Rear and underside of a robot's head, 100 a year. Datum: the middle of the tilt axis, which runs from ear to ear.

The smoked visor meets this part on a plane through the axis and faces forward and 35° up. Its edge lies 90 mm from the axis in the middle, 80 mm at 90 mm out and 54 mm at 143 mm out, where round ears plug in with a spigot of 49.4 mm radius. The visor has M4 threads in that plane, 104 mm to each side. The head's frame has a flat back, 61 mm behind the axis, with four M3 threads on 56 × 18 mm. A pad and two pillars are glued into this part and take the heads of its screws: the pad 6 mm behind the frame, the pillars 5 mm behind the visor's plane.

A fixed neck, 35 mm thick, enters from below. The rim of its collar is 91 mm under the axis. The head tilts 15° each way; just beyond that, this part must meet the neck and stop. The drive can press with 2.5 N·m.

The shell has to turn over a fixed collar with only 1 mm between them. So its outside is a body of revolution about the tilt axis, 90 mm in radius at the middle, and the gap stays the same at every tilt. It is half of that body, open toward the visor, which suits forming from ABS. The wall is 3 mm. The half body has about 1.7 times the area of its opening, and the sheet thins by as much, so it must start at about 5 mm. It ends 0.2 mm short of the parting plane, and 142.8 mm out at each ear.

The neck's slot is 40 × 84 mm. That leaves 2.5 mm on each side of the neck and lets it travel the full 15°. The slot's nearly round ends meet the neck at 16 to 17°. With the drive at its peak they press with about 2.5/0.086 = 29 N, which the shell's edge can take.

Screws go in from behind: four 7 mm holes pass M3 heads and their key, and two 8 mm holes pass the visor's M4 screws.

The model, in CadQuery:

```python
"""Head shell. The origin is the middle of the tilt axis, which is x. z points at the visor, forward and 35° up in the head, and the parting plane is z = 0."""

import math
import cadquery as cq


def sin(angle):
    return math.sin(math.radians(angle))


def cos(angle):
    return math.cos(math.radians(angle))


def pair(x, y=0):
    return [(x, y), (-x, y)]


WALL = 3  # of the formed shell
SEAM = 0.2  # each half shell ends this far short of its parting plane
HEAD_R = 90
HEAD_ARCS = [(400, 13), (130, 27), (68, 46)]  # radius and angle, from the crown toward an ear
EAR_X = 143
VISOR_SLANT = 35
NECK_NOTCH = (40, 84)
HEAD_PAD_GRID = (56, 18)
HEAD_ACCESS_D = 7
PILLAR_X = 104
PILLAR_BORE = 8
HEAD_UP = cq.Plane((0, 0, 0), (1, 0, 0), (0, cos(VISOR_SLANT), sin(VISOR_SLANT)))
HEAD_BACK = cq.Plane((0, 0, 0), (1, 0, 0), (0, sin(VISOR_SLANT), -cos(VISOR_SLANT)))


def head_body(wall=0):
    """Round about x, the tilt axis."""
    radius, heading = HEAD_ARCS[0]
    r = radius - wall
    crown = (0, HEAD_R - wall)
    x, y = r * sin(heading), crown[1] + r * (cos(heading) - 1)
    half = [(x, y)]
    for radius, angle in HEAD_ARCS[1:]:
        r = radius - wall
        cx, cy = x - r * sin(heading), y - r * cos(heading)
        for a in (heading + angle / 2, heading + angle):
            x, y = cx + r * sin(a), cy + r * cos(a)
            half.append((x, y))
        heading += angle

    points = [*((-px, py) for px, py in reversed(half)), crown, *half]
    profile = cq.Workplane("XY").moveTo(-x, 0).lineTo(*points[0])
    for middle, end in zip(points[1::2], points[2::2]):
        profile = profile.threePointArc(middle, end)
    return profile.lineTo(x, 0).close().revolve(360, (0, 0, 0), (1, 0, 0))


def shell(body, low, high, wall=WALL):
    """A body's wall between two corners of a box, as it comes off the forming tool."""
    size = [b - a for a, b in zip(low, high)]
    return (
        cq.Workplane("XY")
        .box(*size, centered=False)
        .translate(low)
        .intersect(body())
        .cut(body(wall))
    )


def head_shell_blank():
    return shell(head_body, (SEAM - EAR_X, -100, -100), (EAR_X - SEAM, 100, -SEAM))


def neck_notch():
    """In the head's x and y: its ends meet the neck, and stop the tilt, just past the range."""
    return cq.Sketch().rect(*NECK_NOTCH).vertices().fillet(NECK_NOTCH[0] / 2 - 1)


notch = cq.Workplane(HEAD_UP).workplane(offset=-100).placeSketch(neck_notch()).extrude(50)

pad_access = (
    cq.Workplane(HEAD_BACK)
    .workplane(offset=100)
    .rarray(*HEAD_PAD_GRID, 2, 2)
    .circle(HEAD_ACCESS_D / 2)
    .extrude(-30)
)

pillar_bores = (
    cq.Workplane("XY")
    .pushPoints(pair(PILLAR_X))
    .circle(PILLAR_BORE / 2)
    .extrude(-HEAD_R)
)

result = head_shell_blank().cut(notch).cut(pad_access).cut(pillar_bores)
```
